The grip of a hand-held pipette controller is two white polycarbonate half shells, open at the foot. This part closes the foot, ties the halves together there and is what the controller (180 g) stands on. The bench is z 0; x points forward, y across from the joint.

- Grip outline: x -21.7 to 21.4, y ±15, corner radii 11 behind and 14 in front. Its rim is at z 1.1.
- Opening: that outline 2.9 mm further in, up to z 3.6.
- Shell lugs at x -4.2, y ±9.1 face down at z 3.6, with pilots for 1.7 x 6 screws, heads 3.2 x 1.4.
- Charging socket at x -11.8, y 0: 8 mm neck, 7.3 over flats facing fore and aft; flange 10.2 x 1.5; nut on top.
- The pump's spent air leaves the housing here.
- Wiped with 70% ethanol.
- 10,000 a year.

The foot must be closed, tied and stood on, with a socket in it that stays off the bench. Injection-moulded polycarbonate matches the shells. Every recess opens up or down, so the mould needs no slides.

The sole ends 0.4 mm inside the grip's outline, which gives 42.3 x 29.2 mm to stand on. A hollow spigot with 1.6 mm walls enters the opening with 0.1 mm of play all round.

One screw goes up into each shell, so the halves can't part at the foot. The 1.4 mm heads sit in 1.5 mm counterbores, clear of the bench. Bosses carry the clamping straight to the lugs: 2.1 mm of plastic lies under each head, which leaves 3.9 mm of screw in the shell.

The socket's well is 1.7 mm deep, so its 1.5 mm flange ends 0.2 mm above the bench. The floor steps up there to keep 2 mm under the nut. Flats in the hole stop the socket turning. A 1.6 mm hole lets the air out.

The model, in CadQuery:

```python
"""Base cap."""

import cadquery as cq

WIDTH = 30
WALL = 2
FOOT_Z = 1.1
FOOT_BACK = -21.7
FOOT_FRONT = 21.4
FRONT_R = 14
BACK_R = 11
PLAY = 0.1
SOLE_T, SOLE_INSET, VENT_X, VENT_D = FOOT_Z - PLAY, 0.4, -2, 1.6
CAP_INSET, CAP_H, CAP_WALL = 3, 3.5, 1.6
CAP_SCREW_X = -4.2
CAP_SCREW_Y = 9.1
CAP_SEAT = 1.5
SOCKET_X = -11.8
SOCKET_Z = 1.7
SOCKET_D = 8
SOCKET_FLATS = 7.3
SMALL_CLEAR = 1.9
CAP_SCREWS = [(CAP_SCREW_X, side * CAP_SCREW_Y) for side in (-1, 1)]


def foot_outline(by, z):
    """The foot's rounded outline at height z, inset by the given amount."""
    back, front, side = FOOT_BACK + by, FOOT_FRONT - by, WIDTH / 2 - by
    back_r, front_r = BACK_R - by, FRONT_R - by
    return (
        cq.Workplane("XY", origin=(0, 0, z))
        .moveTo(back + back_r, -side)
        .lineTo(front - front_r, -side)
        .tangentArcPoint((front, -side + front_r), relative=False)
        .lineTo(front, side - front_r)
        .tangentArcPoint((front - front_r, side), relative=False)
        .lineTo(back + back_r, side)
        .tangentArcPoint((back, side - back_r), relative=False)
        .lineTo(back, -side + back_r)
        .tangentArcPoint((back + back_r, -side), relative=False)
        .close()
    )


cap = (
    foot_outline(SOLE_INSET, 0).extrude(SOLE_T)
    .union(foot_outline(CAP_INSET, SOLE_T).extrude(CAP_H - SOLE_T, taper=1))
    .cut(foot_outline(CAP_INSET + CAP_WALL, CAP_H).extrude(CAP_WALL - CAP_H, taper=1))
)

# a well sinks the charging socket
well = cq.Solid.makeCone(6.8, 6.7, SOCKET_Z + WALL - CAP_WALL, pnt=cq.Vector(SOCKET_X, 0, CAP_WALL))
recess = cq.Solid.makeCone(5.4, 5.3, SOCKET_Z, pnt=cq.Vector(SOCKET_X, 0, 0))
socket = (
    cq.Workplane("XY", origin=(SOCKET_X, 0, 0))
    .placeSketch(
        cq.Sketch()
        .circle(SOCKET_D / 2 + PLAY)
        .rect(SOCKET_FLATS + 2 * PLAY, 10, mode="i")
    )
    .extrude(5)
)
cap = cap.union(cq.Workplane(obj=well)).cut(cq.Workplane(obj=recess)).cut(socket)

bosses = (
    cq.Workplane("XY", origin=(0, 0, CAP_SEAT))
    .pushPoints(CAP_SCREWS)
    .circle(2.7)
    .extrude(CAP_H + PLAY - CAP_SEAT)
)
cap = (
    cap.union(bosses)
    .copyWorkplane(cq.Workplane("XY"))
    .pushPoints(CAP_SCREWS)
    .circle(1.7)
    .cutBlind(CAP_SEAT)
    .copyWorkplane(cq.Workplane("XY"))
    .pushPoints(CAP_SCREWS)
    .circle(SMALL_CLEAR / 2)
    .cutBlind(CAP_H + 1)
    # lets the pump's spent air out at the lowest point
    .copyWorkplane(cq.Workplane("XY"))
    .pushPoints([(VENT_X, 0)])
    .circle(VENT_D / 2)
    .cutBlind(CAP_H + 1)
)

result = cap
```
